A hand valve hangs on the side of a vacuum tank, and one short part both carries it and lets the air through.

- Tank: 267 mm outside, 8 mm wall, lying level. The part enters sideways and level, 95 mm below the tank's axis, through a 27 mm hole, and is joined airtight outside.
- Valve: female G3/4 port, 17 mm deep, of which 14 mm is used. The port's face is 125 mm from the upright plane through the tank's axis.
- At that height the hole runs through the wall at a slant. The part should fill it all round.
- Air passage: at least 18 mm.
- Loads: the valve, part of a pipe line, and 8 N·m from the valve's lever.
- 20 a year.

Standard steel pipe of 26.9 mm with a 3.2 mm wall suits the hole and leaves a 20.5 mm passage. The play is only 0.1 mm, though, and such pipe can come 0.4 mm over size. I face a length of S235 pipe and cut a G3/4 thread on one end; the other stays plain for the weld, and where it is over size I skim it to 26.9 mm, from the thread to the end, so that it enters the hole.

The slanting hole sets the length. From the valve's face, the pipe's upper side meets the tank after 19 mm, but its lower side comes through the wall only after 62 mm. With 14 mm in the valve, 75 mm of pipe fills the hole to within 1 mm of the inside.

The thread is 18 mm long and ends about 15 mm from the nearest weld. At its root some 1.8 mm of wall remains. There the lever's 8 N·m gives about 12 MPa, so the thin spot is safe.

CAD program (FreeCAD, mm):

```python
"""Tank nipple."""

import FreeCAD as App
import Part
from FreeCAD import Vector

G34_D = 26.44
PIPE_D = 26.9
PIPE_WALL = 3.2
PIPE_THREAD = 18
NIPPLE = 75


def turn(profile):
    """Revolves (radius, z) corners about Z."""
    points = [Vector(r, 0, z) for r, z in profile]
    face = Part.Face(Part.makePolygon(points + points[:1]))
    return face.revolve(Vector(0, 0, 0), Vector(0, 0, 1), 360)


def pipe_profile(length, ends):
    """The outside of a pipe that is threaded at z = 0, or at both ends."""
    end = [(G34_D / 2 - 1.5, 0), (G34_D / 2, 1.5), (G34_D / 2, PIPE_THREAD + 4), (PIPE_D / 2, PIPE_THREAD + 5)]
    return end + ([(r, length - z) for r, z in end[::-1]] if ends == 2 else [(PIPE_D / 2, length)])


length = NIPPLE
ends = 1

piece = turn([*pipe_profile(length, ends), (PIPE_D / 2 - PIPE_WALL, length), (PIPE_D / 2 - PIPE_WALL, 0)])

result = piece
Part.show(result)
```
